- Fixed pin on which a vehicle's rocker tilts ±2.5°, dry, for a million trips.
- Datum: the face of the inner support plate that looks at the rocker.
- Inner plate: 12.7 mm thick, bore 20 mm, reached from its back.
- Outer plate: 12.7 mm thick, bore 32 mm, its near face about 197 mm from the datum. Both are welded in, so this distance varies.
- Rocker between them: 192.5 mm long over its bush flanges, bushes of 25 mm bore and 20 mm length at each end. It needs 0.5 mm of end play, whatever the plates do.
- The pin goes in from outside, through the outer plate.
- Load: up to 6.7 kN across the pin. It also tips the rocker sideways, so the inner bush takes up to 8 kN and the outer one pulls back.
- 240 a year.

The end play must not depend on two welded plates. So the pin sets it alone: its shank is 193 mm long between a shoulder at the inner plate and its own head. A screw in the M10 thread draws the shoulder against the inner plate. The end is 11.7 mm long, 1 mm short of the plate's back, so the screw's washer clamps the plate.

The head, 31.9 mm across, slides in the outer plate. At 19 mm long it still fills the bore when the plate stands a little nearer or further away.

The head has only 0.1 mm of play and the end 0.04 mm, and welding shifts the two bores by more than that. So the plates' designer is asked to have both bores cut 3 mm small, and bored to size in one line after the plates are welded in. The inner plate's face is trued square to them with the same bar, 40 mm across and at most 0.3 mm deep. Rolled plate may also come 0.5 mm thin, which leaves 11.9 mm. An end of 12.2 mm would then stand out and hold the washer off the plate. At 11.7 mm it stays 0.2 mm short of the thinnest plate's back.

The weakest section is the 20 mm end at the shoulder. The load at the middle of the inner bush, 12 mm away, bends it with 8,000 × 12 = 96 N m, about 130 MPa with the thread's hole taken off. C45 carries that.

Cracks start in a sharp corner, so the one between the end and the shoulder has a radius of 0.4 mm. Against a sharp-edged bore it would keep the shoulder off the plate. So the plates' designer is also asked for a chamfer of 0.5 mm on the inner plate's bore, cut after the face is trued. With that radius the stress rises about 2.3 times, to 300 MPa at the surface. That is 150 either way as the load comes and goes, and C45 stands about 180 beside the screw's pull.

It is turned on the tailstock, as it is long and thin. The shank is hard chromed, because the bushes run dry, and then ground to 24.96 mm over the chrome.

The part in build123d (millimetres):

```python
"""Pivot pin. Its shoulder, at z = 0, is drawn against the inner pivot plate. Its head sets the rocker's end play, and slides in the outer plate."""

from build123d import *

SLAB = 12.7
PITCH = {3: 0.5, 4: 0.7, 5: 0.8, 6: 1, 8: 1.25, 10: 1.5, 12: 1.75}  # ISO 261 coarse
RUN = 0.04
PIN_D = 25
PIN_END = 20
PIN_END_L = SLAB - 1  # stays short of the back of a thin plate with its face trued
PIN_CORNER_R = 0.4  # between end and shoulder; the plate's bore needs a chamfer of 0.5 to clear it
PIN_HEAD = (32, 19)
PIVOT_BUSH = (28, 21.5, 35, 1.5)
PIVOT_TUBE_L, PIVOT_PLAY, HEAD_PLAY = 189.5, 0.5, 0.1
PIN_L = PIVOT_TUBE_L + 2 * PIVOT_BUSH[3] + PIVOT_PLAY  # between the pin's shoulders; the welded plates stand 4 further apart
DOWN = (Align.CENTER, Align.CENTER, Align.MAX)


def turned(start, outside, bore=(), edge=0.5):
    """Half section of a turned piece from z = start; outside and bore are (diameter, up to z). Its outer corners get a lead-in."""
    def stairs(steps):
        return [point for (d, z), before in zip(steps, [start] + [z for _, z in steps]) for point in ((d / 2, before), (d / 2, z))]

    ring = stairs(outside) + stairs(bore or [(0, outside[-1][1])])[::-1]
    corners = []
    for before, here, after in zip(ring[-1:] + ring, ring, ring[1:] + ring[:1]):
        a, b = Vector(here) - Vector(before), Vector(after) - Vector(here)
        cut = min(edge, 0.6 * a.length, 0.6 * b.length)
        corners += [Vector(here) - a.normalized() * cut, Vector(here) + b.normalized() * cut] if cut > 0.1 and here[0] and a.cross(b).Z > 0 else [Vector(here)]
    with BuildSketch(Plane.XZ) as section:
        Polygon(*corners, align=None)
    return section.sketch


def tapped(d, depth):
    """A blind tapped hole from z = 0 downward, drilled three pitches deeper."""
    with BuildPart() as hole:
        Cylinder(d / 2, depth, align=DOWN)
        Cylinder((d - PITCH[d]) / 2, depth + 3 * PITCH[d], align=DOWN)
    return hole.part


with BuildPart() as pin:
    revolve(turned(-PIN_L - PIN_HEAD[1], [(PIN_HEAD[0] - HEAD_PLAY, -PIN_L), (PIN_D - RUN, 0), (PIN_END - RUN, PIN_END_L)], edge=0.8))
    fillet(pin.edges().filter_by(GeomType.CIRCLE).filter_by(lambda e: abs(e.radius - (PIN_END - RUN) / 2) < 0.01).sort_by(Axis.Z)[0], PIN_CORNER_R)
    with Locations((0, 0, PIN_END_L)):
        add(tapped(10, 20), mode=Mode.SUBTRACT)

result = pin.part
```
